- Purpose: stop hot air that has passed a radiator from returning into a generator house.
- Datum: top of the skid, centreline; the part stands across the house's front end.
- Walls: inside faces at y = +/-988 mm, with 55 mm front returns behind which the part lies; bend radius 4 mm. Their top flanges, 55 mm wide, have their undersides at z = 2,288; a roof frame starts at 2,290.
- Hood bolts: M10 at y = +/-956, z = 254, 904, 1,554 and 2,204.
- Radiator: core 1,320 mm wide, from z = 384 to 1,604; M8 bolts at y = +/-702, z = 474, 994 and 1,514.
- Exhaust pipe: 127 mm, at y = 620, z = 2,074; hot, and it shifts a few millimetres.
- Skid beams: top flanges 13 mm thick, inner edges at y = +/-842. A cross beam joins them under the part, with its top at z = -13.
- Load: the fan's air pressure, and the pull of the hood bolts, whose heads bear on the part. The hood and its silencer, some 330 kg, hang from them, with their weight about 0.64 m in front of the part.
- 150 a year.

The part is a wall with holes, clamped between pieces that are already stiff. A flat 2 mm DC01 sheet is enough, laser cut in two pieces, welded and powder coated, with no folds. The hood's weight pulls each of the top bolts with about 0.3 kN, which only presses the sheet against the wall's return.

The part can't be cut in one piece: it measures 1,966 x 2,302 mm, and DC01 is stocked in sheets up to 1,500 mm wide. So it is parted at z = 1,250 mm, clear of all holes, into pieces 1,262 and 1,040 mm high. They are butt welded over the 333 mm at each side of the radiator's opening, and the welds are ground flush on both faces before coating, so that the sheet lies flat between its neighbours.

It is 1,966 mm wide, 5 mm short of each wall to clear the bend radius. The upper corners are notched round the walls' flanges, so the middle can rise to 2,289.5 mm, just under the roof frame. At the foot a 1,680 mm wide tongue drops 12 mm between the skid beams and shuts the gap there.

The radiator's opening is 1,300 x 1,220 mm, so the sheet laps the core by 10 mm at each side. The exhaust hole is 157 mm, which leaves 15 mm round the hot pipe for its movement. A little air leaks back there.

The hood's bolts pass through 11 mm holes and the radiator's through 9 mm. The field above the radiator has no stiffener and may drum.

The part in OpenSCAD (millimetres):

```openscad
// Bulkhead. Cut in two pieces, parted at z = 1250, and butt welded. It is drawn as welded.

$fn = 96;

T = 2;  // thickness of this sheet and of the house's walls
CLEAR_8 = 9;
CLEAR_10 = 11;
SKID_H = 266;
RUNNER_Y = 916;
RUNNER_W = 148;
RUNNER_FLANGE = 13;
RADIATOR_Y = 660;
CORE_ZS = [650, 1870];
EXHAUST_D = 127;
STUB_Y = 620;
SILENCER_Z = 2340;
HALF_W = 990;
WALL_TOP = 2556;
RETURN = 55;
POST_BEND = 4;
SEAM_IN = 34;
END_SCREW_ZS = [520, 1170, 1820, 2470];

WALL_H = WALL_TOP - SKID_H;
half = HALF_W - T - POST_BEND - 1;
runner_edge = RUNNER_Y - RUNNER_W / 2 - 2;

function spaced(pitch, count, middle = 0) =
    [for (k = [0 : count - 1]) middle + pitch * (k - (count - 1) / 2)];

// The corners of an outline that is symmetric about u = 0.
function mirrored(half) =
    concat(half, [for (k = [len(half) - 1 : -1 : 0]) [-half[k][0], half[k][1]]]);

module oblong(u0, u1, v0, v1, r) {
    offset(r = r) offset(delta = -r)
        translate([u0, v0]) square([u1 - u0, v1 - v0]);
}

// A row of holes up each side, at heights zs.
module holes(y, zs, d) {
    for (side = [-1, 1], z = zs)
        translate([side * y, z]) circle(d = d);
}

module bulkhead() {
    rotate([90, 0, 90]) linear_extrude(T) difference() {
        polygon(mirrored([
            [runner_edge, 1 - RUNNER_FLANGE],
            [runner_edge, 1],
            [half, 1],
            [half, WALL_H - 3 * T],
            [half - RETURN, WALL_H - 3 * T],
            [half - RETURN, WALL_H - 0.5]
        ]));
        translate([0, -SKID_H]) {
            // radiator core and exhaust
            oblong(10 - RADIATOR_Y, RADIATOR_Y - 10, CORE_ZS[0], CORE_ZS[1], 10);
            translate([STUB_Y, SILENCER_Z]) circle(d = EXHAUST_D + 30);
            // hood fixings
            holes(HALF_W - SEAM_IN, END_SCREW_ZS, CLEAR_10);
            // bulkhead bolts
            holes(RADIATOR_Y + 42, spaced(520, 3, (CORE_ZS[0] + CORE_ZS[1]) / 2), CLEAR_8);
        }
    }
}

bulkhead();
```
